- Holds one motor and one rotor shaft of a toy quadcopter at the right gear distance.
- Datum: rotor axis, heights from the body's seam; +x points outward along the arm.
- Motor: 8.5 × 20 mm can at x = -12.4, front face down at z = -2.5. Its 5 mm pinion, already fitted, goes in from above.
- Two bronze bushes, 5 mm across and 2 mm long: the lower one's underside at z = -3.6, the upper one's top at z = 15.
- Gear wheel below, 21.2 mm across, teeth up to z = -4.5.
- The shell offers seats at z = -3.6: 1.7 mm screws at (-19, 6.5) and (8.9, ±9.2), and a 1.75 mm peg at (-19, -6.5).
- The cover leaves a 7.8 mm hole round the rotor axis at z = 8.4.
- Lift 0.55 N, torque 6.3 mN·m, shaking at up to 83 Hz at full throttle, and up to 100 Hz when the rotor runs lightly loaded (6000 rpm).
- 400,000 a year.

Gear distance matters most, so motor and rotor share one moulding and the 12.4 mm is set by a single tool. Nylon is tough enough for a clamp that stays sprung. It softens when damp, so stiffness has to come from shape.

A 1.1 mm plate joins everything. The tube is 6.8 mm across at its top and puts the bushes at its two ends, 16.6 mm apart between centres. Two legs at ±46° run out to the outer screws, with ribs that climb about 7 mm up the tube to stop it rocking. Their ends are open forks. The inboard ear takes the third screw, and its twin takes the peg.

The motor's seat is 8.4 mm for an 8.5 mm can, and two slits let it open. The can rests on a ledge round a 5.6 mm hole, through which the pinion passes. A web ties the seat to the tube.

CAD program (CadQuery, mm):

```python
"""Motor holder. A tube for the bushes on two ribbed legs, and a split clamp for the motor on two ears
Screwed down on both sides of the rotor, it first rocks at about twice the rotor's highest speed."""

from math import atan2, degrees, hypot, radians, tan
import cadquery as cq

WALL = 0.9
ROOT_R = 0.5
DRAFT = 1.5
CORE_DRAFT = 0.6
POD_R = 16
CLEAR = 1.9
WELL_D = 4.1
CORELESS_MOTOR_D = 8.5  # can diameter
MODULE = 0.4
PINION_TEETH = 10
GEAR_TEETH = 52
SHIFT = 0.35
ADDENDUM = 0.9
CENTRES = MODULE * (PINION_TEETH + GEAR_TEETH) / 2
PLATE_Z, PLATE_T, PLATE_BAR = -3.6, 1.1, 4.4
MOTOR_Z = PLATE_Z + PLATE_T
EAR_SCREW, EAR_PEG = (-19, 6.5), (-19, -6.5)
LEG_R = 12.8
LEG_ANGLE = 46
LEG_W = 4
LEG_TO = 14.1
LEG_RIB = 7
TUBE_D, TUBE_TOP, TUBE_BORE, CLAMP_TOP, WEB_TOP, CLAMP_GRIP = 6.8, 15, 4.2, 6, 5, 0.1
BUSH_D = 5
BUSH_L = 2
BUSH_GRIP = 0.06
PLAY = 0.2
LEAD_IN = 0.3


def post(d, tip, root, draft=CORE_DRAFT):
    """A drafted round post or hole along z: d across at the height tip, wider toward the height root."""
    radii = (d / 2, d / 2 + abs(root - tip) * tan(radians(draft)))
    low, high = radii if tip < root else radii[::-1]
    return cq.Workplane(obj=cq.Solid.makeCone(low, high, abs(root - tip), cq.Vector(0, 0, min(tip, root))))


def pad(length, width, tip, root, draft=CORE_DRAFT):
    """A drafted block or pocket along z, of that size at the height tip."""
    more = 2 * abs(root - tip) * tan(radians(draft))
    ends = [(length, width), (length + more, width + more)]
    low, high = ends if tip < root else ends[::-1]
    return (
        cq.Workplane("XY", origin=(0, 0, min(tip, root)))
        .rect(*low)
        .workplane(offset=abs(root - tip))
        .rect(*high)
        .loft(ruled=True)
    )


def turned(outline):
    """Revolves an outline of (radius, height) about z."""
    return cq.Workplane("XZ").polyline(outline).close().revolve(360, (0, 0), (0, 1))


def tip_radius(teeth, shift):
    return MODULE * (teeth / 2 + ADDENDUM + shift)


seat, can = (BUSH_D - BUSH_GRIP) / 2, (CORELESS_MOTOR_D - CLAMP_GRIP) / 2
base = cq.Workplane("XY", origin=(0, 0, PLATE_Z))

leg = (
    base.rect(POD_R, LEG_W, centered=(False, True))
    .extrude(PLATE_T)
    .intersect(base.circle(LEG_TO).extrude(PLATE_T))
    # forks for the screws
    .cut(base.pushPoints([(1.1 * LEG_R, 0)]).slot2D(0.2 * LEG_R + CLEAR, CLEAR).extrude(PLATE_T))
)
holder = base.circle(TUBE_D / 2 + 1).extrude(PLATE_T)
for turn in (LEG_ANGLE, -LEG_ANGLE):
    holder = holder.union(leg.rotate((0, 0, 0), (0, 0, 1), turn))
holder = holder.union(base.pushPoints([(-CENTRES / 2, 0)]).rect(CENTRES, TUBE_D).extrude(PLATE_T))
holder = holder.union(base.pushPoints([(-CENTRES, 0)]).circle(CORELESS_MOTOR_D / 2 + 1.7).extrude(PLATE_T))
for x, y in (EAR_SCREW, EAR_PEG):
    holder = holder.union(
        base.pushPoints([((x - CENTRES) / 2, y / 2)])
        .slot2D(hypot(x + CENTRES, y) + PLATE_BAR, PLATE_BAR, degrees(atan2(y, x + CENTRES)))
        .extrude(PLATE_T)
    )
holder = holder.cut(base.pushPoints([EAR_SCREW, EAR_PEG]).circle(CLEAR / 2).extrude(PLATE_T))

holder = (
    holder.union(post(TUBE_D, TUBE_TOP, MOTOR_Z, draft=1))
    .union(post(CORELESS_MOTOR_D + 2 * PLATE_T, CLAMP_TOP, MOTOR_Z, draft=1).translate((-CENTRES, 0, 0)))
    .faces("%CONE")
    .edges("<Z")
    .fillet(ROOT_R / 2)
    .union(pad(CENTRES, WALL, WEB_TOP, MOTOR_Z).translate((-CENTRES / 2, 0, 0)))
)

rib_length = LEG_R - WELL_D / 2
slope = cq.Plane(
    origin=(TUBE_D / 2, 0, MOTOR_Z + LEG_RIB - 0.2),
    xDir=(0, 1, 0),
    normal=(LEG_RIB - 1.5, 0, rib_length - TUBE_D / 2),
)
rib = (
    pad(rib_length, WALL, MOTOR_Z + LEG_RIB, MOTOR_Z)
    .translate((rib_length / 2, 0, 0))
    .cut(cq.Workplane(slope).rect(40, 40).extrude(20))
)
for turn in (-LEG_ANGLE, LEG_ANGLE):
    holder = holder.union(rib.rotate((0, 0, 0), (0, 0, 1), turn))

bore = turned([
    (0, PLATE_Z), (seat + LEAD_IN, PLATE_Z), (seat, PLATE_Z + LEAD_IN), (seat, PLATE_Z + BUSH_L), (TUBE_BORE / 2 - PLAY, PLATE_Z + BUSH_L),
    (TUBE_BORE / 2, TUBE_TOP - BUSH_L), (seat, TUBE_TOP - BUSH_L), (seat, TUBE_TOP - LEAD_IN), (seat + LEAD_IN / 2, TUBE_TOP), (0, TUBE_TOP),
])
motor = turned([(0, MOTOR_Z), (can, MOTOR_Z), (can, CLAMP_TOP - 2 * LEAD_IN), (can + LEAD_IN, CLAMP_TOP), (0, CLAMP_TOP)])
pinion = post(2 * (tip_radius(PINION_TEETH, SHIFT) + LEAD_IN), PLATE_Z, MOTOR_Z)
gap = pad(3, CORELESS_MOTOR_D + 4, MOTOR_Z + 3, CLAMP_TOP + 1, draft=DRAFT)

holder = holder.cut(bore)
for tool in (motor, pinion, gap):
    holder = holder.cut(tool.translate((-CENTRES, 0, 0)))

result = holder
```
